The lid of a robot vacuum's dock swings on two short hinges. Each needs a pin that is pushed in from the outer side at final assembly and never comes out by itself. Lengths are from the inner end of the hinge.

- Fixed plastic knuckles: 0 to 9 mm and 26 to 35 mm.
- Lid's plastic knuckle: 9.3 to 25.7 mm. It must turn freely through 95°.
- All three have the same 3.0 mm bore.
- Nothing may stand out at either end.
- Load: half of a lid of about 0.4 kg, so 2 N. When a hand pushes the open lid against its stop with 5 N, 180 mm from the axis, the stop's 8 mm lever puts about 60 N on each pin.
- Indoors, in room air.
- 400,000 a year, with no glue and no clips on the line.

One bore has to be loose for the lid and tight for the frame, so the pin changes size along its length. The shank is 2.9 mm, which leaves 0.1 mm in the bore for the lid to turn. Over the last 7 mm a knurl stands up to 3.08 mm and bites into the outer fixed knuckle.

The knurl starts at 27.8 mm, beyond the lid's knuckle. It comes last on the way in, so it never scrapes the bores in which the pin must run free.

The pin is 35 mm long and ends flush at both sides. A tapered tip finds the three bores in turn.

The push against the stop decides its strength: 60 N in the middle of a 17 mm span gives 60 x 17 / 4 = 255 N mm on 2.4 mm³, about 106 MPa, which soft steel bears. At 400,000 a year it is headed from soft steel wire, knurled by rolling and nickel-plated against rust.

CAD program (CadQuery, mm):

```python
"""Hinge pin. A plain shank for the lid to turn on, and a knurl for the outer knuckle"""

import cadquery as cq

HINGE_PIN = [(0, 0), (1.2, 0), (1.45, 0.4), (1.45, 27.4), (1.54, 27.8), (1.54, 34.7), (1.3, 35), (0, 35)]

# (r, z) profile revolved about z
pin = cq.Workplane("XZ").polyline(HINGE_PIN).close().revolve(360, (0, 0), (0, 1))

result = pin
```
